- Holds the two bearings of a short cross shaft in a robot's wrist, so that shaft, gear and bearings go in as one unit from outside.
- z runs outward along the shaft from the wrist's centre line.
- Cast aluminium body: bore 35, ending in a seat at z = 51 with three M3 threads on a 42.5 circle; beyond it a 50 mm recess.
- Bearings: 10 × 22 × 6, at z = 28 to 34 and 49 to 55. The inner one must fix the shaft both ways; the outer one must be free to move 1 mm.
- A gear of up to 34.3 mm turns inside z = 25; a pulley, 44 mm across its rim, turns from z = 58.5 outward.
- About 120 N at the gear and 90 N of belt pull, plus belt tension; 5,030 rpm. Grease inside, dry outside.
- 1,600 a year, two an arm.

Both bearings have to line up, so they sit in one turned piece rather than in the casting. I use 7075-T6: it grows with heat almost like the cast body, so the fit in its bore holds.

The sleeve is 35 mm outside, which fits the bore that the gear has to pass through. A 49 mm flange, 4 mm thick, rests on the seat at z = 51 and takes three M3 screws. It ends at z = 55. The screws' 3 mm heads reach z = 58, under the pulley's rim, and clear it by 0.5 mm, so they go in without washers.

The inner bearing is pressed in against a shoulder at z = 34, and a snap ring holds it at z = 28. That fixes the gear's position. The outer bearing slides in a 22 mm bore whose floor is at z = 48, 1 mm behind it, so heat can't load the pair. Between them a web with a 19 mm hole lets the shaft through.

The sleeve has no seal of its own, and open bearings would let grease through to the belt. So I use sealed ones, 6900-2RS, in both places. They are the same size as open ones, and 5,030 rpm is well under their limit. The inner one is pressed in, so it also closes the way round its outer ring.

CAD program (CadQuery, mm):

```python
"""Bearing sleeve."""

import math
import cadquery as cq

LEAD_IN = 0.5
SLIP = 0.04
TIGHT_BORE = 0.01
BEARINGS = {"6900": (10, 22, 6)}
BEARING_BORE = {name: outer - TIGHT_BORE for name, (_, outer, _) in BEARINGS.items()}
SB_22_GROOVE, SB_22_THICK = 22.6, 1  # snap rings without lugs: SB for bores
SNAP_PLAY = 0.1

SLEEVE_D = 35
SLEEVE_IN = 28
SLEEVE_SEAT = 51
SLEEVE_OUT = 55
SLEEVE_CIRCLE = (42.5, 3)
CAP_D = 50
SLEEVE_NOSE, FLOAT = SLEEVE_IN - 3, 1


def spigot(d, tip, root):
    """The outline of a pilot from its chamfered tip to its root."""
    r = (d - SLIP) / 2
    return [(r - LEAD_IN, tip), (r, tip + math.copysign(LEAD_IN, root - tip)), (r, root)]


def recess(d, mouth, floor):
    """The outline of a locating bore from its chamfered mouth to its floor."""
    return [(d / 2 + LEAD_IN, mouth), (d / 2, mouth + math.copysign(LEAD_IN, floor - mouth)), (d / 2, floor)]


SLEEVE_OUTSIDE = [*spigot(SLEEVE_D, SLEEVE_NOSE, SLEEVE_SEAT), (CAP_D / 2 - 0.5, SLEEVE_SEAT), (CAP_D / 2 - 0.5, SLEEVE_OUT)]
SLEEVE_FLOOR = SLEEVE_OUT - 6 - FLOAT
# Both bearings are 6900-2RS: their seals keep the grease from the belt, since the web is open round the shaft
INNER_BEARING_BORE = [*recess(BEARING_BORE["6900"], SLEEVE_NOSE, SLEEVE_IN + 6), (9.5, SLEEVE_IN + 6)]
SLEEVE_REAR_BORE = [*recess(BEARINGS["6900"][1], SLEEVE_OUT, SLEEVE_FLOOR), (9.5, SLEEVE_FLOOR)]

snap_groove = (
    cq.Workplane("XY", origin=(0, 0, SLEEVE_IN))
    .circle(SB_22_GROOVE / 2)
    .extrude(-(SB_22_THICK + SNAP_PLAY))
)

sleeve = (
    cq.Workplane("XZ")
    .polyline(SLEEVE_OUTSIDE + SLEEVE_REAR_BORE + INNER_BEARING_BORE[::-1])
    .close()
    .revolve(360, (0, 0, 0), (0, 1, 0))
    .cut(snap_groove)
    .faces(">Z")
    .workplane(origin=(0, 0, SLEEVE_OUT))
    .polarArray(SLEEVE_CIRCLE[0] / 2, 0, 360, SLEEVE_CIRCLE[1])
    .hole(3.4, SLEEVE_OUT - SLEEVE_SEAT)
)

result = sleeve
```
